Behind the rear bearing of a fan motor, an open bore leads into the room that holds the mains electronics. Close it, so that damp and dust that pass the bearing stay out (IP54). Depths are from the floor round the bore, toward the bearing.

- Bore: 21.98 mm, with a 0.5 mm chamfer at its mouth.
- The bearing's outer ring starts 5 mm deep and must stay free of load.
- The shaft's end turns at 2 mm depth. Its circlip starts at 4.2 mm and sweeps a circle of 14.7 mm.
- On the electronics side, an insulating sheet leaves a 26 mm opening, and the circuit board lies 4.8 mm from the floor.
- Fitted by hand in final assembly, 50,000 a year, and removable to reach the circlip.
- Oil from the shaft and bearing grease may touch it. Temperature runs from -25 °C to an estimated 85 °C.

A soft plug can seal this bore and hold itself in it, with no screw or clip. I mould it in NBR, which withstands oil and grease. How well its grip lasts at 85 °C is still to be tested.

The skirt is 22.38 mm across, 0.4 mm more than the bore. Its last 2 mm taper to 21.58 mm, so it enters freely and a thumb can press it home. It then seals over about 3 mm of length.

The skirt reaches 4.6 mm deep and stops 0.4 mm short of the bearing. It is hollow, about 20 mm across inside, so the circlip turns with more than 2 mm to spare all round. The closed end stays level with the floor, 2 mm from the shaft.

A 25 mm flange rests on the floor round the chamfer. It sets the depth and gives fingers an edge to peel. At 1.2 mm thick it stays 3.6 mm from the board.

The part in OpenSCAD (millimetres):

```openscad
// Dust cap. A soft plug behind the rear bearing: a thumb presses it in, and it peels out by its flange.
// The floor round the bore lies at z = 2, and z rises toward the bearing.

$fn = 180;

SEAT_D = 21.98;
FLOOR_Z = 2;
CAP_R = 12.5;
CAP_T = 1.2;
CAP_SKIRT = 4.6;
CAP_GRIP = 0.4;

plug = (SEAT_D + CAP_GRIP) / 2;
end = FLOOR_Z + CAP_SKIRT;

root_r = 0.5;                       // fillet between the floor and the skirt
flare = 0.1;                        // the skirt's bore widens by this much towards its rim
lean = atan(flare / CAP_SKIRT);
root_x = plug - CAP_T - flare - root_r / tan((90 + lean) / 2);
steps = 16;

// Outline as (radius, height)
module section() {
    polygon(concat(
        [
            [0, FLOOR_Z - CAP_T],
            [CAP_R, FLOOR_Z - CAP_T],
            [CAP_R, FLOOR_Z],
            [plug, FLOOR_Z],
            [plug, end - 2],
            [plug - CAP_GRIP, end],
            [plug - CAP_T, end]
        ],
        [
            for (i = [0 : steps])
                let (a = -lean - (90 - lean) * i / steps)
                    [root_x + root_r * cos(a), FLOOR_Z + root_r + root_r * sin(a)]
        ],
        [[0, FLOOR_Z]]
    ));
}

module cap() {
    rotate_extrude() section();
}

cap();
```
